Design the catch of a robot joint's safety brake: a small part that a spring lifts into the path of a toothed disc. Heights are from the mounting plate's face.

- Guide: a hardened bush of 5.00 bore, from -6.7 to +1.3, closed at the bottom.
- Toothed disc: 1.2 thick, from 2.1 to 3.3. When free, the part stays 1 mm below it; when raised by 2.5 mm it covers the disc's full thickness.
- Spring: 3.0 outside, standing on the bush's floor. It is 5.0 long when the part is down.
- A 2 mm push rod presses the part down from above, 1.2 mm off its centre.
- A tooth pushes sideways with 44 N, after a hard blow at up to 6,060 rpm.
- It must never stick, over years without care.
- 9,000 a year.

Blows and sliding ask for a hard, smooth surface, and years without care for one that doesn't rust. So I turn the pin from 420 stainless bar, harden it to about 50 HRC and grind the outside to 4.95 mm, 0.05 under the bush.

Length guards against jamming. At 7.3 mm the whole pin lies in the bush when it is down, and 5 mm of it is still guided when it is up. Down, it also stays 0.5 mm off the bush's floor.

The spring needs 5 mm of height, which isn't free under a pin of this length. It stands inside it, in a pocket 3.2 mm wide and 4.5 deep. The top 2.8 mm stays solid, and the teeth strike only there.

The top is flat, so the push rod finds a full seat although it presses off centre. Small chamfers at both ends keep edges from scraping the bore.

The part in OpenSCAD (millimetres):

```openscad
// Brake pin. Its top lies on z = 0, which is 1.1 above the mounting plate's face when the pin is down.

$fn = 96;

PIN_D = 4.95;
PIN_L = 7.3;
SPRING_D = 3;
SPRING_POCKET = 4.5;

BOTTOM_CHAMFER = 0.3;
TOP_CHAMFER = 0.2;

module pin() {
    pin_r = PIN_D / 2;
    pocket_r = (SPRING_D + 0.2) / 2;

    rotate_extrude()
        polygon([
            [0, SPRING_POCKET - PIN_L],
            [pocket_r, SPRING_POCKET - PIN_L],
            [pocket_r, -PIN_L],
            [pin_r - BOTTOM_CHAMFER, -PIN_L],
            [pin_r, BOTTOM_CHAMFER - PIN_L],
            [pin_r, -TOP_CHAMFER],
            [pin_r - TOP_CHAMFER, 0],
            [0, 0]
        ]);
}

pin();
```
